Last wheel of a servo's reduction, running in grease. It must turn its shaft at 20 rpm and hold 37.2 N m at stall, either way, without slip. Make 3,000 a year.

Heights are in mm from the underside of the shaft's collar, on the shaft's axis.

- Driving pinion: 12 teeth, module 1, profile shift +0.5, 20 degrees, axis 27 away, teeth from -9 to +1.5. The stage's ratio is 3.5.
- Shaft: 24 stub teeth of module 0.8, 20.04 across their tips, from -8.5 to 0. Above them the collar is 20.8 across.
- Housing: a boss face at +2 and walls 22 from the axis.
- Another wheel turns just below -9.

Ratio and centres settle the teeth: 42 of module 1 with a shift of -0.5, 43 mm over the tips, which leaves 0.5 mm to the walls. What remains open is the width and how the gear holds the shaft.

I make it 10 mm wide, with 0.5 mm free above and below. The load is 37.2 / 0.021 = 1,770 N, or 177 N/mm² over face and module before a form factor, so it is 16MnCr5, hobbed, case-hardened and ground.

The bore is broached to the shaft's spline, 20 mm at the groove bottoms, so it is 0.04 mm tight at the tips and the flanks drive. To keep the full face width the gear has to reach past the collar. A recess 21 mm across and 1.5 mm deep in its top takes the collar in, and the recess floor is the seat. A chamfer on the shaft's stub teeth leads the press fit.

CAD program (CadQuery, mm):

```python
"""Output gear. Its underside is z = 0 here; the underside of the shaft's collar, from which the brief counts, is at z = 8.5."""

import math
import cadquery as cq

LEAD_IN = 0.3  # chamfer of bores and shaft ends


class Teeth:
    def __init__(self, module, count, shift):
        self.module, self.count, self.shift = module, count, shift


PRESSURE_ANGLE = 20
THINNING = 0.03  # off each gear's teeth, for quench and centres; with the journals' play the output has 0.4 degrees of backlash

OUTPUT_WHEEL = Teeth(1, 42, -0.5)
FLANK_PLAY = 0.04  # of a stub tooth in its groove; it is tight at its tip
GEAR_SPLINE, GEAR_STUB_D, GEAR_PILOT_D = Teeth(0.8, 24, 0), 20, 18.4
OUTPUT_GEAR_W = 10
RECESS_D, RECESS_DEPTH = 21, 1.5  # in the gear's top, for the collar of full spline teeth on which it seats


def bore(d, mouth, floor, lead=LEAD_IN):
    """A hole from its chamfered mouth to its flat floor."""
    way = math.copysign(1, floor - mouth)
    points = [(0, mouth), (d / 2 + lead, mouth), (d / 2, mouth + way * lead), (d / 2, floor), (0, floor)]
    return cq.Workplane("XZ").polyline(points).close().revolve(360, (0, 0, 0), (0, 1, 0))


def tip_d(teeth):
    return teeth.module * (teeth.count + 2 * (1 + teeth.shift))


def polar(radius, angle):
    return radius * math.cos(angle), radius * math.sin(angle)


def involute(teeth, low, high, thinner):
    """(radius, angle from the tooth's middle) along one flank."""
    alpha, pitch_r = math.radians(PRESSURE_ANGLE), teeth.module * teeth.count / 2
    half = (teeth.module * (math.pi / 2 + 2 * teeth.shift * math.tan(alpha)) - thinner) / (2 * pitch_r) + math.tan(alpha) - alpha
    radii = [low + (high - low) * (k / 4) ** 1.5 for k in range(5)]
    angles = [math.acos(min(1, pitch_r * math.cos(alpha) / r)) for r in radii]
    return [(r, half - math.tan(a) + a) for r, a in zip(radii, angles)]


def root_fillet(teeth):
    """(radius, angle from the tooth's middle) along the curve that the hob's rounded tip leaves."""
    m, alpha, pitch_r = teeth.module, math.radians(PRESSURE_ANGLE), teeth.module * teeth.count / 2
    tip_r = 0.38 * m
    across = m * math.pi / 4 + THINNING / 2 - (1.25 * m - tip_r) * math.tan(alpha) - tip_r / math.cos(alpha)
    points = []
    for normal in (f * (math.pi / 2 - alpha) for f in (0, 0.65, 1)):
        u, v = across + tip_r * math.sin(normal), m * (teeth.shift - 1.25) + tip_r * (1 - math.cos(normal))
        x = -v * math.tan(normal)
        points.append((math.hypot(x, pitch_r + v), math.pi / teeth.count - math.atan2(x, pitch_r + v) + (x - u) / pitch_r))
    return points


def toothed(count, curves):
    """An outline of teeth, the first on +X; curves: one flank from root to tip, as arcs through three points each."""
    (root_r, root), (top_r, top), pitch = curves[0][0], curves[-1][-1], 2 * math.pi / count
    outline = cq.Workplane("XY").moveTo(*polar(root_r, -root))
    for middle in (k * pitch for k in range(count)):
        for _, (mid_r, mid), (end_r, end) in curves:
            outline = outline.threePointArc(polar(mid_r, middle - mid), polar(end_r, middle - end))
        outline = outline.threePointArc(polar(top_r, middle), polar(top_r, middle + top))
        for (end_r, end), (mid_r, mid), _ in reversed(curves):
            outline = outline.threePointArc(polar(mid_r, middle + mid), polar(end_r, middle + end))
        outline = outline.threePointArc(polar(root_r, middle + pitch / 2), polar(root_r, middle + pitch - root))
    return outline.close()


def gear_outline(teeth):
    root = root_fillet(teeth)
    flank = involute(teeth, root[-1][0], tip_d(teeth) / 2, THINNING)
    flank[0] = root[-1]
    return toothed(teeth.count, [root, flank[::2]])


def spline_hole(teeth, pilot_d, major_d, play=FLANK_PLAY):
    return toothed(teeth.count, [involute(teeth, pilot_d / 2, major_d / 2, THINNING - play)[::2]])


result = (
    gear_outline(OUTPUT_WHEEL)
    .extrude(OUTPUT_GEAR_W)
    .cut(spline_hole(GEAR_SPLINE, GEAR_PILOT_D, GEAR_STUB_D).extrude(OUTPUT_GEAR_W))
    .cut(bore(GEAR_PILOT_D - 0.02, 0, 1))  # lead-in
    .cut(bore(RECESS_D, OUTPUT_GEAR_W, OUTPUT_GEAR_W - RECESS_DEPTH))
)
```
